A flat pouch cell of 17 g lies in the bay of a toy quadcopter and must not rattle when the aircraft vibrates or lands hard. A pad between the cell and the bay's door holds it.

- Door side: a grid of ribs 1 mm thick, 21 x 12 mm over its outside, with three cross ribs at 5 mm pitch.
- Cell side: a flat, soft face, 42 x 25 mm, which the ribs must not dent.
- Gap from ribs to cell with the door shut: 2.8 mm nominal. The pad must take up the spread in cell thickness.
- The pad stays with the door when the battery is changed.
- Dry use, 50,000 a year.

A gap of 2.8 mm that varies with the cell calls for something soft that is always squeezed. I choose foam 4 mm thick: shut, it is pressed by 1.2 mm, or 30 %, so a slightly thin cell is still held and a thick one still lets the door close.

The outline is 22 x 12 mm. That covers the whole rib grid, so no rib end touches the pouch, and the foam spreads the ribs' pressure over the cell. A larger pad would only push harder on the door.

The piece is a plain block, die-cut from sheet in one stroke. The corners have a 1 mm radius, so that they do not lift as easily as sharp ones. It is glued to the ribs and comes away with the door.

The model, in build123d:

```python
"""Battery pad."""

from build123d import *

DRAFT = 0.5
PAD = (22, 12, 4)
PAD_CORNER = 1


def prism(sketch, z0, z1, mode=Mode.ADD, taper=DRAFT):
    """The sketch at z0, narrowing by the draft on its way to z1."""
    pull = Plane((0, 0, z0), z_dir=(0, 0, z1 - z0))
    with BuildPart(mode=Mode.PRIVATE) as body:
        extrude(Pos(0, 0, z0) * sketch, amount=abs(z1 - z0), dir=pull.z_dir)
        if taper:
            draft(body.faces().sort_by(Axis.Z)[1:-1], pull, taper)
    add(body.part, mode=mode)


def outline(*corners):
    """A closed outline through corners (x, y) or (x, y, radius)."""
    with BuildSketch(mode=Mode.PRIVATE) as sketch:
        with BuildLine():
            Polyline(*[c[:2] for c in corners], close=True)
        make_face()
        for x, y, r in (c for c in corners if len(c) > 2 and c[2]):
            fillet(sketch.vertices().sort_by_distance((x, y, 0))[0], r)
    return sketch.sketch


def patch(x0, x1, y0, y1, r=0):
    return outline((x0, y0, r), (x1, y0, r), (x1, y1, r), (x0, y1, r))


with BuildPart() as pad:
    prism(patch(-PAD[0] / 2, PAD[0] / 2, -PAD[1] / 2, PAD[1] / 2, PAD_CORNER), 0, PAD[2], taper=0)

result = pad.part
```
